We need the middle fin pack of a passive server heatsink, to shed about 110 W into air that arrives at 6.4 m/s from either end, with a pressure drop under 150 Pa. It is soldered to a flat nickel-plated deck 113 mm long, over heat pipes that span 31.8 mm, and has 20.5 mm of headroom; 76 mm long side packs close against it 15.9 mm either side of the centre line, and both have openings 29 mm either side of mid-length for anything that projects up to 0.3 mm. The whole heatsink may weigh 300 g, a label is stuck on top, and 20,000 packs a year must each be handled as one piece.

Aluminium 1050 strip, 0.3 mm thick, keeps the pack to about 39 g; copper would weigh over three times as much. A progressive die folds and zips 19 fins at 1.75 mm pitch, which makes 31.8 mm, the width over the pipes. Fins and flanges leave 80% of the front open, so the air runs at 8.0 m/s in the 1.45 mm gaps. Wall friction goes with the speed over the square of the gap: 22 fins at 1.5 mm pitch, with 8.2 m/s in 1.2 mm gaps, would lose an estimated 155 Pa to it, and these 19 lose 155 x 8.0/8.2 x (1.2/1.45)², about 105 Pa. The inlet and outlet add 20 to 30 Pa. That makes an estimated 130 Pa, still to be tested, under the limit of 150 Pa; 22 fins would reach about 180 Pa and miss it by some 30 Pa. The price is face: 19 fins of 112 x 20 mm give 0.085 m², where 22 would give about 0.1 m², and run roughly 5 K warmer.

Each fin but the last has a flange at foot and top. The feet form a broad face for solder, and the tops close the channels and carry the label. The top flange stops 3 mm short of each end, because the fin's upper corners are rounded at 2.5 mm and a fold needs a straight edge.

T-shaped tabs at 29 and 47 mm either side of the middle pass through the next fin and hook behind it. The last fin has no flange, since the side pack closes that face. Nickel plating lets the feet take solder.

The model, in build123d:

```python
"""Long fins.

x runs across the fins from the first one's outer face, so the heatsink's centre line lies at x = 15.9;
y runs along the air from mid-length, z up from the deck.
"""

from build123d import *

FIN_T, FIN_PITCH, FIN_H, FIN_R = 0.3, 1.75, 20, 2.5
LONG_L, LONG_FINS, LONG_LOCKS = 112, 19, (-47, -29, 29, 47)
OPEN_END, SEAM = 3, 0.12
LOCK_L, LOCK_R = 1.5, 0.6  # window of a lock
TAB_NECK, TAB_HEAD, TAB_NOTCH = 0.6, 1.3, 0.7  # its T-shaped tab, whose neck lies in a notch of the next fin


def make_fin(length, locks, flanged=True, hooked=True):
    """One fin from x = 0. Its flanges reach the next fin, and their tabs hook behind it, at top and foot."""
    from_x = (Align.MIN, Align.CENTER)
    with BuildPart() as fin:
        with BuildSketch(Plane.YZ) as outline:
            Rectangle(length, FIN_H, align=(Align.CENTER, Align.MIN))
            fillet(outline.vertices().group_by(Axis.Y)[-1], FIN_R)
        extrude(amount=FIN_T)
        for z, span in ((0, length), (FIN_H - FIN_T, length - 2 * OPEN_END)):
            if flanged:
                with BuildSketch(Plane.XY.offset(z)):
                    Rectangle(FIN_PITCH, span, align=from_x)
                    with Locations([(FIN_T, y) for y in locks]):
                        Rectangle(FIN_PITCH - 2 * FIN_T if hooked else FIN_PITCH, LOCK_L, align=from_x, mode=Mode.SUBTRACT)
                    if hooked:
                        fillet(vertices().group_by(Axis.X)[-2], LOCK_R)
                        for x, width in ((FIN_PITCH, TAB_NECK), (FIN_PITCH + FIN_T, TAB_HEAD)):
                            with Locations([(x, y) for y in locks]):
                                Rectangle(FIN_T, width, align=from_x)
                extrude(amount=FIN_T)
            with Locations([(0, y, z) for y in locks]):
                Box(FIN_T, TAB_NOTCH, FIN_T, align=(*from_x, Align.MIN), mode=Mode.SUBTRACT)
        # The fold of the top flange leaves a seam to the fin before
        if flanged:
            with BuildSketch(Plane.XZ):
                Polygon((0, FIN_H), (0, FIN_H - SEAM), (SEAM, FIN_H), align=None)
            extrude(amount=length / 2 - OPEN_END, both=True, mode=Mode.SUBTRACT)
    return fin.part


length = LONG_L
count = LONG_FINS
locks = LONG_LOCKS
last_flanged = False

# The last fin has no flanges or tabs; the tabs of the fin before it stand out 0.3 behind it
fins = [make_fin(length, locks)] * (count - 1) + [make_fin(length, locks, last_flanged, hooked=False)]
with BuildPart() as stack:
    add([Pos(n * FIN_PITCH, 0) * fin for n, fin in enumerate(fins)])

result = stack.part
```
